The power and signal cables from a router's control cabinet plug into one terminal box on the bed. This is the wall that holds the sockets.

- The box is 300 mm wide and 170 high, of 1.5 mm sheet. The wall is welded tight to its floor and two ends; the bends between them have a 3 mm outside radius.
- A lid overlaps the wall's top 18 mm on the outside.
- Fifteen round sockets: one M40 (spindle), four M23 (servos), four M17 (encoders), three M27 (signals), three M12 (controls). Each has a flange 7 mm larger than its thread outside and a hexagon nut inside, 5 mm larger across flats.
- Plugs are fitted by hand, and each servo's power and encoder plugs should be easy to pair.
- Wood dust must stay out.
- 200 a year.

Fifteen sockets on 300 × 170 mm call for a grid. I use five columns 56 mm apart and three rows 44 mm apart, at heights 34, 78 and 122.

The M40 socket is the awkward one. Its nut is 52 mm across corners, so it goes in the top right place, seen from outside, with an M12 below it. Its flange then ends at 145.5 mm, and the lid's rim starts at 152. The four servo sockets fill the rest of the top row, with each encoder socket straight under its servo. The three M27 and the last two M12 share the bottom row.

The panel is a flat laser-cut blank of 1.5 mm DC01, like the sheet it is welded to. Holes are 0.4 mm over the thread, and the sockets' flanges cover them. The two lower corners have a 3 mm radius to follow the box's bends, so the seam has no gap to fill.

CAD program (FreeCAD, mm):

```python
"""Socket panel. Its outside faces +y, so seen from there +x is to the left."""

import FreeCAD as App
import Part
from FreeCAD import Vector


def row(count, pitch, middle=0):
    return [middle + (k - (count - 1) / 2) * pitch for k in range(count)]


def grid(us, vs):
    return [(u, v) for u in us for v in vs]


SHEET = 1.5
EDGE_BREAK = 0.3  # on the open cut edges of pieces that are too large to tumble
CASE = (300, 200, 170)
SOCKET_X = row(5, 56)
SOCKET_Z = row(3, 44, 78)
SOCKETS = {"Spindle": (40, 1.5, grid(SOCKET_X[:1], SOCKET_Z[2:])),  # each kind has a shell of its own size: thread, pitch, places
           "Servo": (23, 1, grid(SOCKET_X[1:], SOCKET_Z[2:])),
           "Encoder": (17, 1, grid(SOCKET_X[1:], SOCKET_Z[1:2])),
           "Trunk": (27, 1, grid(SOCKET_X[:3], SOCKET_Z[:1])),
           "Control": (12, 1, [(SOCKET_X[0], SOCKET_Z[1]), *grid(SOCKET_X[3:], SOCKET_Z[:1])])}


def break_edges(sheet, thickness, size):
    """Chamfers both sides of all that has been cut so far; with no size the sheet stays as it leaves the laser."""
    if not size:
        return sheet
    rims = [e for e in sheet.Edges if abs(e.CenterOfMass.y) > thickness / 4]
    return sheet.makeChamfer(size, rims)


def make_box_side(edge=EDGE_BREAK):
    side = Part.makeBox(CASE[0], SHEET, CASE[2], Vector(-CASE[0] / 2, -SHEET / 2, 0))
    corners = [e for e in side.Edges if abs(e.CenterOfMass.y) < 0.01 and e.CenterOfMass.z < 0.01]
    side = side.makeFillet(2 * SHEET, corners)
    return break_edges(side, SHEET, edge)


edge = EDGE_BREAK

panel = make_box_side(edge)
holes = []
for shell, _, spots in SOCKETS.values():
    for x, z in spots:
        holes.append(Part.makeCylinder((shell + 0.4) / 2, 2 * SHEET, Vector(x, -SHEET, z), Vector(0, 1, 0)))
panel = panel.cut(holes)

result = panel
Part.show(result)
```
